A pusher that rises and falls is guided on its carriage by rollers. This part holds the two rollers of one side.

The carriage has a cross tube, 80 mm square. Take its front face and its underside as datum. Both roller axes lie 50 mm ahead of the front face, one 130 mm below the underside and one 110 mm above it. The rollers have M20 studs with 20 mm of thread, and must all stand on one flat face that is square to the tube.

When the pusher works, 3 kN acts level on this side, 505 mm below the datum. The space behind the tube is free for 60 mm under it. Four in each line, 80 a year.

About the upper roller, the push gives 3 x 615 / 240 = 7.7 kN on the lower roller; the upper one takes 4.7 kN the other way. The lower one hangs beneath the tube, so the bracket needs depth there.

I cut it from 20 mm S235 plate. The thickness gives the M20 studs a full 20 mm of thread. The upper part is 85 mm wide and lies against the tube's front face. Below, the plate widens to 215 mm and runs under the tube, which gives a second weld at right angles to the first. The last 50 mm stand free behind the tube, so 165 mm of that width carry the lower roller's 1.0 kNm, at only about 11 MPa.

Two M20 holes, 240 mm apart, are tapped in a jig, with 25 mm of plate in front of them. The plate is flat, so the same piece serves on the left and on the right.

The model, in build123d:

```python
"""Portal bracket."""

from collections import namedtuple
from functools import cache
from build123d import *

Z = Vector(0, 0, 1)
GREY = "#75757b paint"
LIGHT = "#b0b0ae paint"
Section = namedtuple("Section", "type w h wall")
SQ80, SQ100, SQ120, SQ140 = (Section("box", a, a, wall) for a, wall in ((80, 4), (100, 6), (120, 6), (140, 6)))
PITCH = {4: 0.7, 5: 0.8, 6: 1, 8: 1.25, 10: 1.5, 12: 1.75, 16: 2, 20: 2.5, 24: 3}
THICK = 20
CAR_TUBES = (90, 460)
CAR_TUBE_Z = 2330
PORTAL_ROLLERS = (2160, 2400)
Hole = namedtuple("Hole", "at along d depth pitch blind")  # pitch: 0 for a plain hole
PIECES, MAKERS = {}, {}
ON_BASE = (Align.CENTER, Align.CENTER, Align.MIN)


def title(make):
    return make.__name__[5:].replace("_", " ").capitalize()


def listed(entry):
    def register(make):
        PIECES[title(make)] = {**entry, "folder": make.__name__[5:]} if "bought" not in entry else entry
        MAKERS[title(make)] = cache(make)
        return MAKERS[title(make)]
    return register


def made(finish=GREY, material="mild steel S235"):
    """Lists a piece that the shop makes."""
    return listed({"material": material, "finish": finish})


def rod(d, length, place, mode=Mode.ADD):
    with Locations(place):
        Cylinder(d / 2, length, align=ON_BASE, mode=mode)


def drill(holes):
    for hole in holes:
        place = Plane(hole.at, z_dir=hole.along).location
        rod(hole.d, hole.depth, place, Mode.SUBTRACT)
        if hole.blind:
            rod(hole.d - hole.pitch, hole.depth + 3 * hole.pitch, place, Mode.SUBTRACT)


def plate(outline, t, holes=(), tapped=(), slots=(), windows=(), corner=0):
    """Cut from plate, lying on z = 0. outline: (width, height) about the origin, its corners, or a sketch.
    holes: (x, y, d); tapped: (x, y, M) or (x, y, M, pitch); slots: (x, y, length, width); windows: (x, y, width, height)."""
    drilled = [Hole(Vector(x, y, t), -Z, m, t, fine[0] if fine else PITCH[m], False) for x, y, m, *fine in tapped]
    drilled += [Hole(Vector(x, y, t), -Z, d, t, 0, False) for x, y, d in holes if d < t]
    with BuildPart() as piece:
        with BuildSketch() as blank:
            if isinstance(outline, Sketch):
                add(outline)
            elif isinstance(outline, tuple):
                Rectangle(*outline)
            else:
                area = sum(a[0] * b[1] - a[1] * b[0] for a, b in zip(outline, outline[1:] + outline[:1]))
                Polygon(*(outline if area > 0 else outline[::-1]), align=None)
            if corner:
                fillet(blank.vertices(), corner)
            for x, y, d in holes:
                with Locations((x, y)):
                    Circle(d / 2, mode=Mode.SUBTRACT)
            for x, y, length, width in slots:
                with Locations((x, y)):
                    SlotOverall(max(length, width), min(length, width), 90 * (width > length), mode=Mode.SUBTRACT)
            for x, y, width, height in windows:
                with Locations((x, y)):
                    RectangleRounded(width, height, min(t, width / 4, height / 4), mode=Mode.SUBTRACT)
        extrude(blank.sketch, t)
        drill(hole for hole in drilled if hole.pitch)
    piece.part.stock = dict(t=t, holes=drilled)
    return piece.part


@made(LIGHT)
def make_portal_bracket():
    """x: back from the roller axes, with the tube's front face at 50; y: the height above the floor, with the tube's underside at 2290."""
    back, (low, high) = CAR_TUBES[0] - SQ80.w / 2, PORTAL_ROLLERS
    outline = [(-35, low - 35), (35, low - 35), (back + 130, CAR_TUBE_Z - SQ80.h / 2), (back, CAR_TUBE_Z - SQ80.h / 2), (back, high + 35), (-35, high + 35)]
    return plate(outline, THICK, tapped=[(0, z, 20) for z in PORTAL_ROLLERS])


result = make_portal_bracket()
```
